Inside a buoy's spun steel bowl, of inner radius 452 mm and slightly out of round, a plastic carrier with solar panels needs a seat whose top is 21 mm below the deck. The carrier's flat foot reaches, at its widest, from radius 431 to 446 mm and is held by ten M4 screws on radius 439 mm, every 36° from 0°; the design load is 220 N, twice the carrier's weight. Batteries and equipment are lowered past the seat, so an opening of 800 mm must stay clear, and the air inside can be damp and salty when the hull is opened; 100 are needed a year.

A flat ring does the whole job: 22 N a screw is little, so stiffness matters less than fit. I laser-cut it from 4 mm 316, which welds to the bowl and gives an M4 thread 4 / 0.7 = 5.7 turns.

The outside is radius 451.9 mm, only 0.1 mm short of the shell. A closed ring that tight would jam in a bowl that isn't truly round, so a 4 mm slit lets it spring to the wall before it is stitched in place. The slit is at 90°, midway between the threads at 72° and 108°. The inside is radius 422 mm. That puts metal under the full width of the foot and leaves an opening of 844 mm for the batteries. The ten holes are drilled and tapped in a jig, so that they match the carrier.

The part in OpenSCAD (millimetres):

```openscad
// Ledge, drawn as it lies in the buoy: z = 0 is its underside, 25 mm below the deck, and its top is the seat.

$fn = 96;
RING_FN = 720;  // facets of the large circles

HULL_R = 455;
HULL_WALL = 3;
LEDGE_R = 422;  // ledge under the carrier's foot
LEDGE_T = 4;
LEDGE_PLAY = 0.1;
LEDGE_SLIT = 4;  // lets the ledge spring to the spun bowl before it is welded
FACETS = 10;
FOOT_SCREW_R = 439;

module flat_ring(outer, inner, hole_r, holes, hole_d) {
    difference() {
        circle(r = outer, $fn = RING_FN);
        circle(r = inner, $fn = RING_FN);
        for (i = [0 : holes - 1])
            rotate(i * 360 / holes)
                translate([hole_r, 0])
                    circle(d = hole_d);
    }
}

module ledge() {
    linear_extrude(height = LEDGE_T)
        difference() {
            flat_ring(HULL_R - HULL_WALL - LEDGE_PLAY, LEDGE_R, FOOT_SCREW_R, FACETS, 4);
            translate([0, FOOT_SCREW_R])
                square([LEDGE_SLIT, 2 * (HULL_R - LEDGE_R)], center = true);
        }
}

ledge();
```
